Wanted: the underside skin between the two spars of a starboard lower wing that carries four electric motors and a flap. Spans are from the aircraft's centreline; chord distances run aft from the front spar's middle.

- Span 670 to 6,205 mm. The rear spar is 616 mm aft. Neighbouring skins butt on the same 60 mm spar caps.
- The underside is flat, but starts to curve up in the front 23 mm.
- Motor pylons at 2,290, 3,440, 4,590 and 5,740: 5 mm rivets 46 mm to each side, at 70, 96, 218 and 244 aft.
- Flap brackets, rivets 51 mm to each side: at 820, 312, 340 and 528 aft; at 3,470 and 6,120, 578 aft.
- A hand with a spanner must reach root bolts on both spars at 1,350 and 1,400.
- The skin helps the spars to resist twist.
- Six a year.

I make this skin in one length of 5.5 m, so no seam interrupts the torsion box. It is 5052-H32 sheet, 1.2 mm thick and about 11 kg, laser-cut with all its holes. Only the front strip needs a touch of rolling.

Front and rear edges stop 0.3 mm short of the spars' middles. Each skin then has nearly 30 mm of cap to be bonded to.

For the root bolts there is an oval hatch of 220 x 400 mm, centred 1,330 mm out and midway between the spars, so that one opening serves both. An oval has no corners for cracks to start from. Eight 5.5 mm holes round it take the cover's screws.

The brackets' 42 rivet holes are 5.1 mm and are cut with the outline. That makes the skin the template for pylons and flap brackets, and nobody marks them out on the wing.

CAD program (CadQuery, mm):

```python
"""Lower wing bottom skin right.

x runs forward from the wing's leading edge, so the front spar's middle is at x = -172 and the rear one's at -788.
y runs to port from the aircraft's centreline, so this skin lies at y = -670 to -6205. z is up; the underside is pitched 2.9 degrees nose up.
"""

import math
import cadquery as cq

SKIN = 1.2
HEAVY = 4  # gauge of brackets
BEND = 1.5  # inside radius of a flange, in thicknesses
RIVET_HOLE = 5.1
SCREW_HOLE = 5.5
SECTION = ((1130, 0), (190, 0), (80, 12))
CHORD, NOSE_HEIGHT = 1680, 62
CHORD_ANGLE = math.degrees(math.atan(NOSE_HEIGHT / CHORD))
SCALE, INCIDENCE = 0.8, 5 - CHORD_ANGLE
ROOT, TIP = 670, 6205
FRONT_SPAR, REAR_SPAR = -172, -788
SPAR_GAP = 0.3  # from a spar's middle to the skin's edge
HATCH_PLACE = (-480, -1330)
HATCH = (220, 400)
HATCH_LAP = 22
HATCH_SCREWS = 8
FLAP_STATIONS = (820, 3470, 6120)
CHEEK_GAP = 60
CHEEK_FOOT = 22
CHEEK_RIVETS = {"Lower flap drive": (-700, -512, -484), "Lower flap": (-750,)}
NACELLES = (2290, 3440, 4590, 5740)
PYLON_GAP = 50
PYLON_RIVETS = (-416, -390, -268, -242)


def sin(degrees):
    return math.sin(math.radians(degrees))


def cos(degrees):
    return math.cos(math.radians(degrees))


def setback(gauge):
    """From a web's edge to the outer face of its flange."""
    return gauge * (1 + BEND)


def foot_rivets(rivets, span, gap):
    """Under the feet of a pair of cheeks or a pylon, in the frame of the underside."""
    y = gap / 2 + setback(HEAVY) + CHEEK_FOOT / 2
    return [(x, -span + side * y) for x in rivets for side in (1, -1)]


# The underside is flat from the rear, then bends up toward the nose.
(rear, _), (corner, _), (nose, rise) = [(-behind * SCALE, height * SCALE) for behind, height in SECTION]
turn = math.degrees(math.atan2(rise, nose - corner))
half_tan = math.tan(math.radians(turn / 2))
# The largest whole radius that leaves a short flat between the bends
bend_radius = math.floor((math.hypot(nose - corner, rise) - 2) / 2 / half_tan)
bend_start = corner - bend_radius * half_tan


def on_bend(radius, angle):
    return bend_start + radius * sin(angle), bend_radius - radius * cos(angle)


pitched_section = cq.Plane(origin=(0, -ROOT, 0), xDir=(cos(INCIDENCE), 0, sin(INCIDENCE)), normal=(0, -1, 0))
inner_radius = bend_radius - SKIN
skin = (
    cq.Workplane(pitched_section)
    .moveTo(rear, 0)
    .lineTo(bend_start, 0)
    .threePointArc(on_bend(bend_radius, turn / 2), on_bend(bend_radius, turn))
    .lineTo(*on_bend(inner_radius, turn))
    .threePointArc(on_bend(inner_radius, turn / 2), (bend_start, SKIN))
    .lineTo(rear, SKIN)
    .close()
    .extrude(TIP - ROOT)
)

# The skins butt over the spar caps.
between_spars = cq.Workplane("XY", origin=((FRONT_SPAR + REAR_SPAR) / 2, -(ROOT + TIP) / 2, 0)).box(
    FRONT_SPAR - REAR_SPAR - 2 * SPAR_GAP, TIP - ROOT + 200, 400
)
skin = skin.intersect(between_spars)

# All that goes through the underside, in its frame
rivets = []
for station in FLAP_STATIONS:
    name = "Lower flap drive" if station == FLAP_STATIONS[0] else "Lower flap"
    rivets += foot_rivets(CHEEK_RIVETS[name], station, CHEEK_GAP)
for span in NACELLES:
    rivets += foot_rivets(PYLON_RIVETS, span, PYLON_GAP)

hatch_screws = [
    (
        HATCH_PLACE[0] + (HATCH[0] + HATCH_LAP) / 2 * cos(k * 360 / HATCH_SCREWS),
        HATCH_PLACE[1] + (HATCH[1] + HATCH_LAP) / 2 * sin(k * 360 / HATCH_SCREWS),
    )
    for k in range(HATCH_SCREWS)
]

underside = cq.Plane(origin=(0, 0, 0), xDir=(cos(INCIDENCE), 0, sin(INCIDENCE)), normal=(-sin(INCIDENCE), 0, cos(INCIDENCE)))
below = cq.Workplane(underside).workplane(offset=-10)
rivet_holes = below.pushPoints(rivets).circle(RIVET_HOLE / 2).extrude(20)
screw_holes = below.pushPoints(hatch_screws).circle(SCREW_HOLE / 2).extrude(20)
hatch = below.pushPoints([HATCH_PLACE]).ellipse(HATCH[0] / 2, HATCH[1] / 2).extrude(20)

result = skin.cut(rivet_holes).cut(screw_holes).cut(hatch)
```
